A small motor sits in an open cradle on its gearbox, and something must keep it there, yet let a learner change it by hand.

Datum: the flat end of the motor's cap. A round boss, 10 mm across and 2.4 mm high, stands out from its middle. The cap is 15 mm thick, and its end's edges are rounded to 1.5 mm. The cradle's two outer faces are 17.4 mm apart and end 14.4 mm ahead of the datum. On each, centred, is a lug whose catching face is 20 mm ahead of the datum. The lug is 5.4 mm wide and runs 3.6 mm back towards the datum; a lip overhangs 0.6 mm forward, with 0.9 mm of room beneath it. Two solder tags stick out beside one face, 14 mm apart inside.

The motor weighs 17 g. A car that hits a wall throws it outwards with about 1 N. Four per car, 40,000 a year, indoors.

Soft clear PVC stretches over the lugs by hand and lets the motor be seen. It is cut flat from 0.8 mm strip on a steel-rule die, then bent hot into a U with 17.4 mm between its arms.

Each arm has a slot, 6 x 4.6 mm, that drops over the lug and its lip. From the slot's front edge to the inside of the back is 18.7 mm, 1.3 mm less than from the lugs to the datum. Only 0.4 mm of that stretches the strap: the cap is 2.4 mm thinner than the cradle, so the arms lean in and the corners give. With 19.7 mm the strap would measure 28.2 mm along its mid-thickness, from the slot to the middle of the back, and the way round the cap is only 27.5 mm. Just the soft corners would hold the motor, and a knock of 1 N would move it out by some 0.7 mm. With 18.7 mm the strap stretches by 0.4 mm in 27.2 mm, or 1.4 %. With a stiffness of about 15 MPa, and less section at the slots and the hole, the two arms pull with some 3 N against the 1 N of a knock. Soft PVC slackens with age, so the margin is welcome.

The arms are 12 mm wide and pass the solder tags with 1 mm on each side. A 10.2 mm hole in the back clears the boss. It would leave only 0.9 mm beside it, so the back widens to 16.4 mm there.

The part in build123d (millimetres):

```python
"""Motor strap. Clear strip that goes round the end cap and hooks on both gearbox halves.

The origin is on the gearbox's output shaft and the motor lies along +x; the brief's datum, the flat end of the cap, is at x = 50.4. The arms lie at +z and -z.
"""

from build123d import *

bulkhead_x = 25.4
cradle_half = 8.7
lug_x = 30.4
strap_t, strap_w, strap_r, strap_web, strap_pad, strap_pad_l, strap_slot = 0.8, 12, 2, 3, 16.4, 6, (4.6, 6)
can_l = 20
cap_l = 5
cap_boss_d = 10
strap_back = bulkhead_x + can_l + cap_l
strap_hook = lug_x + 1.3  # the slot's front edge, 1.3 mm behind the lug's catching face; the arms' lean takes up 0.9 mm of it

back, start, straight = strap_back, strap_hook - strap_web, cradle_half - strap_r
with BuildPart() as strap:
    with BuildSketch(Plane.XZ):
        with Locations((back / 2, 0)):
            RectangleRounded(back + 2 * strap_t, 2 * (cradle_half + strap_t), strap_r + strap_t)
            RectangleRounded(back, 2 * cradle_half, strap_r, mode=Mode.SUBTRACT)
    extrude(amount=strap_pad / 2, both=True)
    with BuildSketch(Plane.YZ.offset(start)):
        Rectangle(strap_w, 3 * cradle_half)
    extrude(amount=back, mode=Mode.INTERSECT)
    with BuildSketch(Plane.YZ.offset(back)):
        edge = [(strap_w / 2, -straight), (strap_pad / 2, -strap_pad_l / 2), (strap_pad / 2, strap_pad_l / 2), (strap_w / 2, straight)]
        Polygon(*edge, *[(-y, -z) for y, z in edge], align=None)
    extrude(amount=strap_t)
    with Locations(Plane.YZ.offset(back)):
        Cylinder(cap_boss_d / 2 + 0.1, 4, mode=Mode.SUBTRACT)
    with Locations((strap_hook + strap_slot[0] / 2, 0)):
        Box(*strap_slot, 3 * cradle_half, mode=Mode.SUBTRACT)

result = strap.part
```
